Two 6 mm piston rods, 20 mm apart, carry this plate at the front of an air cylinder, and a 0.5 kg tool bolts to its outer face with two M4 screws 35 mm apart, on a line 1.5 mm off the rods' plane. Measured from the plate's inner face, rod A ends 2 mm in and has an M3 thread in its end; rod B runs 7.5 mm in, give or take 0.43 mm, and has a shallow waist centred at 4 mm for a radial M5 cup-point screw. Thrust reaches 110 N, a rubber-tipped stop strikes the inner face midway between the rods but 5.5 mm off their plane, on the tool screws' side, light brackets also need two M3 holes 35 mm apart in one long edge, and the plate mustn't overhang the 46 x 17 mm body behind it, which is centred on the two tool screws. We need 10,000 a year.

The plate must hold two rods of slightly different length without straining them. A sawn length of extruded 6063-T6 bar, 44 x 15 x 8 mm, needs milling from only three sides and stays inside the body's outline. Anodising protects it.

Rod A locates the plate. It sits in a 2 mm socket, and an M3 cap screw pulls it home from a 3.3 mm deep counterbore, which keeps the 3 mm head below the tool face. Rod B gets a plain through hole, so it can settle lengthwise before the M5 screw clamps it from the long edge.

That screw sets the thickness: 8 mm leaves 1.5 mm of metal on each side of an M5 thread. The rod holes are H7 and placed within 0.02 mm, since an error there would bind the slide. As drawn, at 6 mm, they leave no room for the coat, which narrows a hole by about its own thickness: 0.01 mm or more, where a 6 mm g6 rod may have only 0.004 mm of play and would jam. Both must be cut larger by as much as the coat takes, so that H7 holds after anodising. The M3 edge holes line up with the M4 tool holes and their drillings just reach them, so bracket screws must stay short.

The part in build123d (millimetres):

```python
"""End plate."""

import math
from build123d import *

ROD_D = 6
ROD_PITCH = 20
ROD_X = 1.5  # the rods' plane lies this far off the plate's middle, away from the tapped edge
LEAD_IN = 0.3
TAP_DRILL = {3: 2.5, 4: 3.3, 5: 4.2}
DRILL_POINT = 140
MOUNT_HOLE = 3.4  # for M3 cap screws, ISO 4762
CBORE_D = 6.5
CBORE_DEPTH = 3.3
PLATE_L = 44
PLATE_W = 15
PLATE_T = 8
PLATE_CHAMFER = 0.5
TOOL_PITCH = 35
TOOL_M = 4
TOOL_SINK = 4.6
EDGE_M = 3
EDGE_THREAD = 5
EDGE_DRILL = 6
EDGE_SINK = 3.8
SET_M = 5
SET_SINK = 5.8
ROD_SOCKET = 2  # rod A stands this deep in the plate
ROD_A_Y, ROD_B_Y = ROD_PITCH / 2, -ROD_PITCH / 2
UP = (Align.CENTER, Align.CENTER, Align.MIN)


def half_section(*points):
    """A sketch to revolve about z, from (diameter, z) corners."""
    with BuildSketch(Plane.XZ) as sketch:
        with BuildLine():
            Polyline([(d / 2, z) for d, z in points], close=True)
        make_face()
    return sketch.sketch


def drill_point(d):
    return d / 2 / math.tan(math.radians(DRILL_POINT / 2))


def tapped_hole(m, thread, drilled, sink, flat=False):
    """The room of a countersunk, blind tapped hole that runs from z = 0 down."""
    core = TAP_DRILL[m]
    point = 0 if flat else drill_point(core)
    with BuildPart() as hole:
        revolve(half_section((0, 0), (sink, 0), (m, (m - sink) / 2), (m, -thread), (core, -thread), (core, -drilled), (0, -drilled - point)), Axis.Z)
    return hole.part


def rims(part, d):
    """The circular edges of that diameter."""
    return part.edges().filter_by(GeomType.CIRCLE).filter_by(lambda edge: abs(2 * edge.radius - d) < 1e-4)


with BuildPart() as plate:
    Box(PLATE_W, PLATE_L, PLATE_T, align=UP)
    chamfer(plate.edges().filter_by(Plane.XY), PLATE_CHAMFER)
    # Rod A is drawn into its socket by the cap screw; rod B passes through
    with Locations((ROD_X, ROD_A_Y, PLATE_T)):
        CounterBoreHole(MOUNT_HOLE / 2, CBORE_D / 2, CBORE_DEPTH, PLATE_T)
    with Locations((ROD_X, ROD_A_Y)):
        Cylinder(ROD_D / 2, ROD_SOCKET, align=UP, mode=Mode.SUBTRACT)
    with Locations((ROD_X, ROD_B_Y)):
        Cylinder(ROD_D / 2, PLATE_T, align=UP, mode=Mode.SUBTRACT)
    with Locations(*[(0, way * TOOL_PITCH / 2) for way in (-1, 1)]):
        Cylinder(TOOL_M / 2, PLATE_T, align=UP, mode=Mode.SUBTRACT)
    for d, size in ((ROD_D, LEAD_IN), (CBORE_D, LEAD_IN), (TOOL_M, (TOOL_SINK - TOOL_M) / 2)):
        chamfer(rims(plate, d).filter_by(lambda edge: abs(edge.center().Z - PLATE_T / 2) > PLATE_T / 2 - 1e-4), size)
    # Long edge: two bracket holes and the set screw's thread
    with Locations(*[Plane((-PLATE_W / 2, way * TOOL_PITCH / 2, PLATE_T / 2), z_dir=(-1, 0, 0)) for way in (-1, 1)]):
        add(tapped_hole(EDGE_M, EDGE_THREAD, EDGE_DRILL, EDGE_SINK), mode=Mode.SUBTRACT)
    with Locations(Plane((-PLATE_W / 2, ROD_B_Y, PLATE_T / 2), z_dir=(-1, 0, 0))):
        CounterSinkHole(SET_M / 2, SET_SINK / 2, PLATE_W / 2 + ROD_X, 90)

result = plate.part
```
